The power and control units of a battery skate sit on one carrier, lowered into the box from above. Sizes: x from the box's centre, height from its floor.

| Unit | Centre x, height | Holes from centre |
|---|---|---|
| Driver | −139, 63 | ±77, ±42 |
| Fuse holder | 112, 27 | ±39, −6 |
| Contactor | 196, 38 | ±31, +24 |
| Receiver | 192, 95 | ±35, 0 |
| Relay board | 94, 87 | ±45, ±26 |

- Units take M4, the board M3; all are fitted from the front.
- Two batteries stand behind, with a 78 mm gap between them at the centre. Motor leads run back through it, 78 mm high. The batteries' own leads come forward through it, 23 and 43 mm high.
- Floor studs: M5 at x −226, 0 and 229, 24 mm ahead of the batteries. The flat floor ends 50 mm ahead.
- Side cheeks at x ±241; lid at 126 mm.
- The driver's heat must reach the floor.
- 300 a year.

An angle in 3 mm aluminium 5052 holds the units upright and conducts the driver's heat down into the floor. It is laser-cut and folded once.

The upright is 476 mm wide and 121 mm high, which leaves 3 mm to each cheek and 5 mm under the lid. It stands 3 mm ahead of the batteries. The foot runs 31 mm forward, takes the three floor studs in 6 mm holes and gives the heat a broad contact.

Nobody can hold a nut behind the plate once it is in. The ten unit holes are therefore 4 mm, for clinched M4 studs, and the board's four are 4.2 mm, for clinched standoffs. Everything is then fastened from the front.

A window, 78 mm wide and 97 mm high, matches the gap between the batteries and lets the leads through. Its corners are rounded at 6 mm.

The part in build123d (millimetres):

```python
"""Mounting plate. Carries the electrics and spreads the driver's heat into the box's floor.

Z is up from the ground, 37 mm below the box's floor; the front is toward -Y.
"""

from build123d import *

SHEET = 2
BOX_FLOOR = 35
FLOOR_TOP = BOX_FLOOR + SHEET
MOUNT_T, MOUNT_HALF, MOUNT_Y, MOUNT_TOP, MOUNT_FOOT = 3, 238, -465, 158, 28
WINDOW = (78, 51, 148)  # width, sill and lintel
FOOT_STUDS = [(x, -483) for x in (-226, 0, 229)]
DRIVER_AT, DRIVER_HOLES = (-139, 100), [(x, y) for x in (-77, 77) for y in (-42, 42)]
FUSE_AT = (112, 64)
FUSE_HOLES = [(-39, -6), (39, -6)]
CONTACTOR_AT = (196, 75)
CONTACTOR_HOLES = [(-31, 24), (31, 24)]
RECEIVER_AT, RECEIVER_HOLES = (192, 132), [(-35, 0), (35, 0)]
SMALL_STUD = 4
FOOT_HOLE = 6
WINDOW_R = 6
UNIT_STUDS = [(at[0] + x, at[1] + z) for at, holes in ((DRIVER_AT, DRIVER_HOLES), (FUSE_AT, FUSE_HOLES), (CONTACTOR_AT, CONTACTOR_HOLES),
                                                       (RECEIVER_AT, RECEIVER_HOLES)) for x, z in holes]
BOARD_AT = (94, 124)
BOARD_HOLES = [(x, y) for x in (-45, 45) for y in (-26, 26)]
ON_BASE = (Align.CENTER, Align.CENTER, Align.MIN)


def outline(corners, plane=Plane.XY):
    """A polygon; a corner's third number is its radius."""
    with BuildSketch() as sketch:
        with BuildLine():
            Polyline(*[corner[:2] for corner in corners], close=True)
        make_face()
        for x, y, radius in [corner for corner in corners if len(corner) == 3]:
            fillet(sketch.vertices().sort_by_distance((x, y, 0))[0], radius)
    return plane * sketch.sketch


def folded(line, thickness, radius, plane):
    """The section of a sheet that lies to the left of a line and is bent at its corners."""
    points = [Vector(*point) for point in line]
    ways = [(b - a).normalized() for a, b in zip(points, points[1:])]
    near, far = [], []
    for point, before, after in zip(points, ways[:1] + ways, ways + ways[-1:]):
        other = point + Vector(-before.Y - after.Y, before.X + after.X) * (thickness / (1 + before.dot(after)))
        turn = round(before.cross(after).Z, 6)
        near.append((point.X, point.Y, radius + thickness * (turn > 0))[: 3 if turn else 2])
        far.append((other.X, other.Y, radius + thickness * (turn < 0))[: 3 if turn else 2])
    return outline(near + far[::-1], plane)


def drum(d, start, end, at=(0, 0), plane=Plane.XY, mode=Mode.ADD):
    """Adds a cylinder between two heights over a plane."""
    with Locations(plane.location * Pos(*at, min(start, end))):
        Cylinder(d / 2, abs(end - start), align=ON_BASE, mode=mode)


def bore(d, start, end, at=(0, 0), plane=Plane.XY):
    drum(d, start, end, at, plane, Mode.SUBTRACT)


MOUNT_LINE = [(MOUNT_Y + MOUNT_T - MOUNT_FOOT - MOUNT_T, FLOOR_TOP), (MOUNT_Y + MOUNT_T, FLOOR_TOP), (MOUNT_Y + MOUNT_T, MOUNT_TOP)]
BOARD_POSTS = [(BOARD_AT[0] + x, BOARD_AT[1] + z) for x, z in BOARD_HOLES]
STANDOFF_D = 4.2

with BuildPart() as part:
    extrude(folded(MOUNT_LINE, MOUNT_T, MOUNT_T, Plane.YZ), MOUNT_HALF, both=True)
    with BuildSketch(Plane.XZ.offset(-MOUNT_Y)):
        with Locations((0, (WINDOW[1] + WINDOW[2]) / 2)):
            RectangleRounded(WINDOW[0], WINDOW[2] - WINDOW[1], WINDOW_R)
        with Locations(*UNIT_STUDS):
            Circle(SMALL_STUD / 2)
        with Locations(*BOARD_POSTS):
            Circle(STANDOFF_D / 2)
    extrude(amount=-MOUNT_T, mode=Mode.SUBTRACT)
    for at in FOOT_STUDS:
        bore(FOOT_HOLE, FLOOR_TOP, FLOOR_TOP + MOUNT_T, at)

result = part.part
```
